A robot vacuum's two side brushes are each driven through three spur stages. This part is the intermediate gear; the same piece serves in both middle places of each drive. Heights run along its shaft, in mm.

- Runs on a fixed 2 mm steel pin, between thrust faces at +0.45 and -7.4.
- Driven at 13.5 centres by a 12-tooth pinion, module 0.5, 20°, shifted by +0.3, whose teeth span at least +0.8 to -3.1. Ratio 3.5.
- Drives, with 12 teeth of module 0.5, a wheel of 42 teeth at 13.5 centres or one of 48 at 15, both shifted by -0.3. Those teeth lie between -3.4 and -7; the 48-tooth wheel fills that span.
- In the place nearer the brush, the other copy's wheel turns across this one's back, at +0.8.
- A jammed brush puts 10.4 N on the driving teeth with the motor at its rated 12 V; a full battery gives 16.8 V.
- Up to 2,100 rpm; the motor's pinion and the 48-tooth wheel are acetal.
- 400,000 a year.

Both places ask for 42 teeth in and 12 out, so wheel and pinion become one moulding. Nylon 6 is chosen because it runs well against the acetal at both ends of the drive. Between them two copies run nylon on nylon, where a jam puts only 10.4 x 3/10.5 = 3 N on the teeth.

The wheel's teeth span 0 to -2.6, which stays 0.8 mm clear of the next wheel at -3.4. The pinion goes on to -7 and covers that wheel's full width. With 12 teeth it would be undercut, so it is shifted by +0.3 and the wheel by -0.3, which keeps the centres at 13.5.

A jam gives 10.4/(3.6 x 0.5 x 0.28) = 21 MPa at the pinion's roots, or 29 MPa on a full battery, which nylon bears.

Small hubs stand 0.3 mm proud at both ends, so only they rub, with 0.25 mm of end play in all. The bore is 2.12 mm. The gate sits on the wheel's back, outside the hub. There the other copy's wheel passes over it, 0.8 - 0.25 = 0.55 mm clear at the worst end play, so its mark touches nothing if it stands no more than 0.4 mm proud. At 2.6 mm the wheel needs no coring.

The part in CadQuery (millimetres):

```python
"""Brush gear."""

import math
import cadquery as cq

BOSS = 4.4
PIN_D = 2
BACKLASH = 0.12
SHIFT = 0.3
THRUST = 0.3
BRUSH_STAGES = [(0.5, 12, 42), (0.5, 12, 42), (0.5, 12, 48)]
BRUSH_GEAR_LEVELS = (0, -2.6, -7)


def polar(r, angle):
    return r * math.cos(math.radians(angle)), r * math.sin(math.radians(angle))


def teeth(z, module, count, shift=0):
    """Involute spur teeth, 20 degrees; one tooth points along x."""
    pitch, pressure = module * count / 2, math.radians(20)
    base, tip, root = pitch * math.cos(pressure), pitch + module * (1 + shift), pitch - module * (1.25 - shift)
    at_pitch = (module * (math.pi / 2 + 2 * shift * math.tan(pressure)) - BACKLASH * module) / (2 * pitch)

    def half(r):
        roll = math.acos(min(base / r, 1))
        return math.degrees(at_pitch + math.tan(pressure) - pressure - math.tan(roll) + roll)

    start = base if base > root + 0.15 else root
    middle = (start + tip) / 2
    step, foot = 360 / count, half(start)
    outline = cq.Workplane("XY", origin=(0, 0, z)).moveTo(*polar(root, -foot))
    for k in range(count):
        turn = k * step
        if start > root:
            outline = outline.lineTo(*polar(start, turn - foot))
        outline = (
            outline.threePointArc(polar(middle, turn - half(middle)), polar(tip, turn - half(tip)))
            .lineTo(*polar(tip, turn + half(tip)))
            .threePointArc(polar(middle, turn + half(middle)), polar(start, turn + foot))
        )
        if start > root:
            outline = outline.lineTo(*polar(root, turn + foot))
        if k < count - 1:
            outline = outline.lineTo(*polar(root, turn + step - foot))
    return outline.close()


def pinion_teeth(stage, z):
    return teeth(z, stage[0], stage[1], SHIFT * (stage[1] < 17))


def wheel_teeth(stage, z):
    return teeth(z, stage[0], stage[2], -SHIFT * (stage[1] < 17))


def compound_gear(driven, driving, levels):
    """The wheel of one stage and the pinion of the next."""
    back, face, end = levels
    way = math.copysign(1, face - back)
    wheel = wheel_teeth(driven, back).extrude(face - back)
    pinion = pinion_teeth(driving, face).extrude(end - face)
    back_boss = (
        cq.Workplane("XY", origin=(0, 0, back - way * THRUST))
        .circle((BOSS + 0.2) / 2)
        .extrude(face - back + way * THRUST)
    )
    end_boss = (
        cq.Workplane("XY", origin=(0, 0, face))
        .circle((BOSS - 0.6) / 2)
        .extrude(end - face + way * THRUST)
    )
    return (
        wheel.union(pinion)
        .union(back_boss)
        .union(end_boss)
        .faces(">Z")
        .workplane(origin=(0, 0, 0))
        .hole(PIN_D + 0.12)
    )


result = compound_gear(*BRUSH_STAGES[0:2], BRUSH_GEAR_LEVELS)
```
